When the lid of a UV curing unit shuts, its underside must press a microswitch that sits deeper in the case. This loose part passes the movement on. Heights are measured down from the underside of the shut lid.
- Switch plunger: 2.5 mm across, its top 15 mm down. It pushes up with 1 N, rises 2 mm when the lid opens, and can be pressed 0.8 mm further.
- Guide: a bare 3.2 mm hole in a 6 mm aluminium plate, whose top is 3 mm down and whose underside is 9 mm down.
- The part must not come out upward when the lid is open, and must not keep the plunger from rising fully.
- With the lid open its end stands proud, where hands pass.
- It runs dry, and is wiped with isopropanol now and then.
- Yearly number: 40.

Lid and plunger are 15 mm apart, so the pin is 15 mm long. It is turned from 303 stainless bar, which cuts freely and needs no coating that could wear or bind in the guide.

The shank is 3 mm, with 0.2 mm of play in the 3.2 mm hole. The plunger lifts it easily: 170 mm³ of steel weighs 1.4 g, or 0.014 N against 1 N.

A 6 mm collar at the foot keeps the pin in, as it overlaps the hole by 1.4 mm all round. It also gives the 2.5 mm plunger a broad face to push on. The collar is 3 mm high. With the lid open there are 4 mm between plunger and guide plate, so 1 mm stays free and the switch can release fully. A collar over 4 mm high would hold the plunger down.

The top edge has a 1 mm radius for the hands that touch it.

The part in CadQuery (millimetres):

```python
"""Switch pin. Z runs up from its foot, which is 15 mm below the underside of the shut lid."""

import cadquery as cq

SWITCH_PIN_D = 3
SWITCH_PIN_L = 15
SWITCH_PIN_ROUND = 1
SWITCH_COLLAR_D, SWITCH_COLLAR_H = 6, 3  # keeps the pin in

pin = (
    cq.Workplane("XY")
    .circle(SWITCH_PIN_D / 2)
    .extrude(SWITCH_PIN_L)
    .faces(">Z")
    .edges()
    .fillet(SWITCH_PIN_ROUND)
)
collar = cq.Workplane("XY").circle(SWITCH_COLLAR_D / 2).extrude(SWITCH_COLLAR_H)

result = pin.union(collar)
```
